We need a grip for the rods of a football table: eight per table, 16,000 a year.

It goes on the end of a steel tube, 16 mm outside. Players twist it fast, push and pull it, and now and then jerk the rod against its stop with about 200 N. It must not slip or turn on the tube, and the owner must be able to change a worn one with a punch and hammer. A 5 x 30 mm spring pin is already in our stores for this.

Neighbouring rods on the same side are at least 170 mm apart. With the rod pushed in, there are 44 mm between the grip's mouth and the bearing on the wall, which is room for fingers. Children and adults play, so the end must be closed and have no sharp edges. Expect sweat, heated rooms and the odd knock from a hip.

Hard TPU (95 Shore A) grips well in a damp hand, takes knocks and can be moulded in one piece. The mould has two halves round a core that draws out along the rod.

The grip is 118 mm long and 31 mm across, with a waist of 22 mm near the mouth where thumb and forefinger close. The wall there is still 3.2 mm.

The bore is 15.6 mm, so it is pushed on tight, with a small lead-in at the mouth. It is blind and 111 mm deep, which leaves 7 mm of TPU over the tube's end.

The press fit alone might creep, so the pin goes right through grip and tube, 70 mm from the mouth. There the grip is at its full 31 mm and the 30 mm pin ends just below the surface. About 14 mm of it lies in TPU: 200 N / (14 x 5) is 2.9 MPa. The hole is open at both sides, so a punch drives the pin out.

The part in CadQuery (millimetres):

```python
"""Handle."""

import cadquery as cq

TUBE_D = 16
TUBE_L = 830
TUBE_END = -304
HANDLE_S, HANDLE_L, HANDLE_D, WAIST_D = 415, 118, 31, 22
HANDLE_BORE = TUBE_D - 0.4
HANDLE_PIN = 70
PIN_D = 5
HANDLE_DEPTH = TUBE_END + TUBE_L - HANDLE_S


def make_handle():
    r, bore, depth = HANDLE_D / 2, HANDLE_BORE / 2, HANDLE_DEPTH
    handle = (
        cq.Workplane("XZ")
        .polyline([(r - 0.3, 3.5), (r - 0.3, 1.5), (r - 1.8, 0), (bore + 0.7, 0), (bore, 1.5), (bore, depth), (0, depth), (0, HANDLE_L), (r - 5, HANDLE_L)])
        .radiusArc((r, HANDLE_L - 4), 5.2)
        .lineTo(r, 60)
        .spline([(WAIST_D / 2, 26), (r - 0.3, 3.5)], tangents=[(0, -1), (0.35, -1)], includeCurrent=True)
        .close()
        .revolve(360, (0, 0, 0), (0, 1, 0))
    )
    pin = cq.Workplane("YZ", origin=(0, 0, HANDLE_PIN)).circle(PIN_D / 2).extrude(HANDLE_D, both=True)
    return handle.cut(pin)


result = make_handle()
```
